Two curved door leaves meet in the middle of a cabinet, and I need the soft edge of the right one. Fingers will get caught there, at up to about 50 N.

Take x from the middle plane, positive right. The right leaf's edge is at x 8.05: 3 mm of ABS backed by a 10 mm deep steel bar, 13 mm in all. The bar runs only from 328 to 992 above the floor. From there up to 1,017 the door's plastic hanger is bonded behind the leaf, its end less than 1 mm back from the leaf's edge. The left door's soft edge ends at x -5.05, and from it a tongue reaches 9 mm further, 5 mm thick at the root and 2.5 at the tip, in the middle of the 13 mm. The tongue should overlap this piece but never touch it, since other stops set the doors.

The leaf's outer face follows these radii at heights above the floor: 240 at 302, 234.3 at 376, 228.8 at 450, 221 at 610, 218 at 780, 223.5 at 925, 239 at 1,035. Cover 308 to 1,029. Disinfectant daily; 200 a year.

It must be soft, stand disinfectant and follow a curve 721 mm high. EPDM does the first two; the curve is left to the process. A straight extruded strip would have to be forced into the curve and would pull at its glue, so the piece is press-moulded to shape between two plates.

It is 13 mm deep, to cover leaf and steel bar flush, and 11 mm thick. That leaves about 2 mm to the other door's edge, so the doors' stops close first, and a finger meets rubber and not steel.

A groove 9 mm deep takes the tongue, which enters about 7 mm. The groove tapers from 7 mm wide at the mouth to 4 at its floor, so the tongue keeps about 1 mm on either side and 2 at its tip. The same taper lets the rubber leave the mould. The groove leaves lips 3 mm thick at the mouth, which fold easily, and a 2 mm floor. The back is flat, for a glue joint to the leaf's edge and the bar. The bar is missing behind the lowest 20 mm and the top 37 mm. There only the leaf's 3 mm edge holds the rubber, and a caught finger could tip it inwards and start to peel it, so a 5 mm bead of the glue must also fill the corner behind the leaf. The bead goes on after the hanger, which it would otherwise keep off the leaf; up to 1,017 it fills the gap to the hanger and the corner behind that.

CAD program (FreeCAD, mm):

```python
"""Door nosing. The soft meeting edge of the right leaf, grooved for the left one's tongue. It spares fingers; the cabinet is not sealed.
Drawn lying on its glued back: x is the distance from the cabinet's axis, y the height above the floor, and z runs from the leaf's edge towards the left door.
WAIST is the cabinet's skin, 8 outside the leaf's outer face."""

import FreeCAD as App
import Part
from FreeCAD import Vector

BASE_R = 250
WALL = 3
WAIST = [(248, 302), (242.3, 376), (236.8, 450), (229, 610), (226, 780), (231.5, 925), (247, 1035)]
DOOR_INSET = 8
DOOR_Z = (308, 1031)
RIB_DEEP = 10
NOSING_Z = (DOOR_Z[0], 1029)
NOSING_T = 11
TONGUE_L = 9
SOCKET_W = (7, 4)


def waist_strip(outer, inner, level=0):
    """The section between two insets of the cabinet's profile."""
    a = [Vector(r - outer, z, level) for r, z in WAIST]
    b = [Vector(r - inner, z, level) for r, z in WAIST]
    curve_a, curve_b = Part.BSplineCurve(), Part.BSplineCurve()
    curve_a.interpolate(a)
    curve_b.interpolate(b)
    return Part.Wire([
        curve_a.toShape(),
        Part.makeLine(a[-1], b[-1]),
        curve_b.toShape(),
        Part.makeLine(b[0], a[0]),
    ])


def nosing_ridge(widths, levels):
    """A tapered ridge along the middle of a nosing."""
    middle = DOOR_INSET + (WALL + RIB_DEEP) / 2
    return Part.makeLoft([waist_strip(middle - w / 2, middle + w / 2, z) for w, z in zip(widths, levels)], True, True)


strip = Part.Face(waist_strip(DOOR_INSET, DOOR_INSET + WALL + RIB_DEEP)).extrude(Vector(0, 0, NOSING_T))
heights = Part.makeBox(BASE_R, NOSING_Z[1] - NOSING_Z[0], NOSING_T + 2, Vector(0, NOSING_Z[0], -1))
nosing = strip.common(heights)
nosing = nosing.cut(nosing_ridge(SOCKET_W, (NOSING_T, NOSING_T - TONGUE_L)))

result = nosing
Part.show(result)
```
